The core of a keyless drill chuck joins the machine's arbor to the screw that closes the jaws. Distances run forward from its rear face.

- Arbor: Jacobs JT3, 20.599 mm at the rear face, 30.956 mm long, 3°3'3" included.
- A sleeve turns on it, bore 28 mm from 10.5 to 38 mm, with 0.05 mm of play at most.
- Twenty 5 mm balls lie in the sleeve's 38.2 mm bore, against its face at 38 mm.
- A guide ring, bore 26 mm, starts at 48.17 mm and turns on the front end.
- Spindle: Tr10 x 2 left-hand, 29 mm long. Its head rests on the front face at 62.5 mm when open. Full thread starts 4.3 mm behind the head, whose fillet reaches 10.6 mm diameter.
- A rear collar, bore 28 mm, is keyed by a 2.5 mm point, 6 mm from the rear.
- Worst load: 14 N·m and 17.7 kN rearward from the spindle, 1 mm forward of open.
- 10,000 a year.

The taper, journals and ball race need hard, true surfaces, while the nut should stay tough. I turn the body from 16MnCr5, case-harden everything but the nut's thread, and grind taper, journals and race.

The 27.97 mm journal takes both collar and sleeve. It ends in a 2.6 mm radius, the inner race for the 5 mm balls. The flange is 5 mm thick and leaves 0.15 mm of end play to the guide ring. In front of it a 25.97 mm journal carries that ring, with a relief where the wheel runs out.

The socket is 33.5 mm deep, so the arbor never touches the spindle's tail. At the worst load 13.6 mm of full thread engages: 6.8 turns × 28.3 mm² carry 17.7 kN at 92 MPa. An 11 mm countersink clears the spindle's fillet. The collar's keying hole is 2 mm deep and leaves about 1.8 mm of wall over the taper.

The model, in build123d:

```python
"""Body. Z runs forward from the collar's rear face, which lies 2 mm in front of the body's own."""

from math import ceil, radians, tan
from build123d import *

EDGE = 0.5  # chamfer of edges
FIT = 0.03  # play of ground journals and slides
RELIEF_W, RELIEF = 1.5, 0.3  # undercut where a grinding wheel runs out
RAMP, ROOT_R = 0.3, 0.6  # slope into an undercut, and radius at its shoulder
POINT = tan(radians(20))  # slope of a 140 degree drill's point
HUB_L = 8
DOG_L = 2
DOG_HOLE_D = 2.55
JOURNAL_D = 28
RACE_Z = 36
RACE_R = 2.6
BALL_D = 5
JT3_D, JT3_L, JT3_ANGLE = 20.599, 30.956, 3 + 3 / 60 + 3 / 3600  # Jacobs taper No. 3
SOCKET_Z = -2  # the socket's mouth stands behind the collar
TAPER_END_Z = SOCKET_Z + JT3_L
SOCKET_END_D, SOCKET_END_Z = 19.6, 31.5
TAIL_HOLE_D, NUT_Z = 11, 43
FLANGE_D, FLANGE_L = 37.8, 5
FLANGE_Z = RACE_Z + BALL_D + 0.02  # the balls bear at a slant in the rounded races
PILOT_D = 26  # journal in the jaw guide
BODY_END_Z = 60.5
SCREW_PITCH = 2
SCREW_ANGLE = 30
NUT_CORE_D = 8
NUT_ROOT_D = 10.5
GROOVE_W = 0.6


def socket_r(z):
    return JT3_D / 2 - (z - SOCKET_Z) * tan(radians(JT3_ANGLE / 2))


def corner(section, r, z):
    return section.vertices().sort_by_distance((r, z))[0]


def thread_turn(root_d, open_d, width):
    """One left-hand turn of the trapezoidal groove, which is so wide at its root."""
    wide = width + abs(open_d - root_d) * tan(radians(SCREW_ANGLE / 2))
    with BuildPart() as turn:
        with BuildSketch(Plane.XZ):
            Polygon((root_d / 2, -width / 2), (open_d / 2, -wide / 2), (open_d / 2, wide / 2), (root_d / 2, width / 2), align=None)
        with BuildLine():
            Helix(SCREW_PITCH, SCREW_PITCH, root_d / 2, lefthand=True)
        sweep(is_frenet=True)
    return turn.part


journal, pilot = (JOURNAL_D - FIT) / 2, (PILOT_D - FIT) / 2
mouth, front, sink = SOCKET_Z + EDGE, FLANGE_Z + FLANGE_L, (TAIL_HOLE_D - NUT_CORE_D) / 2
turn = thread_turn(NUT_ROOT_D, NUT_CORE_D - EDGE, GROOVE_W)
with BuildPart() as body:
    with BuildSketch(Plane.XZ) as section:
        Polygon(
            (journal - EDGE, SOCKET_Z), (journal, mouth), (journal, FLANGE_Z),
            (FLANGE_D / 2, FLANGE_Z), (FLANGE_D / 2, front), (pilot - RELIEF, front), (pilot - RELIEF, front + RELIEF_W),
            (pilot, front + RELIEF_W + RELIEF / RAMP), (pilot, BODY_END_Z - EDGE), (pilot - EDGE, BODY_END_Z),
            (TAIL_HOLE_D / 2, BODY_END_Z), (NUT_CORE_D / 2, BODY_END_Z - sink), (NUT_CORE_D / 2, NUT_Z + sink * POINT),
            (TAIL_HOLE_D / 2, NUT_Z), (TAIL_HOLE_D / 2, SOCKET_END_Z),
            (SOCKET_END_D / 2, SOCKET_END_Z), (SOCKET_END_D / 2, TAPER_END_Z + RELIEF / RAMP), (socket_r(TAPER_END_Z), TAPER_END_Z),
            (socket_r(mouth), mouth), (socket_r(mouth) + EDGE, SOCKET_Z),
            align=None,
        )
        fillet(corner(section, journal, FLANGE_Z), RACE_R)
        fillet([corner(section, pilot - RELIEF, front), corner(section, SOCKET_END_D / 2, SOCKET_END_Z)], ROOT_R)
    revolve(axis=Axis.Z)
    for k in range(ceil((BODY_END_Z - NUT_Z) / SCREW_PITCH) + 1):
        add(Pos(0, 0, BODY_END_Z - (k + 0.5) * SCREW_PITCH) * turn, mode=Mode.SUBTRACT, clean=False)
    with Locations(Plane((journal, 0, HUB_L / 2), z_dir=(1, 0, 0))):
        Hole(DOG_HOLE_D / 2, DOG_L)  # for the set screw's point

result = body.part
```
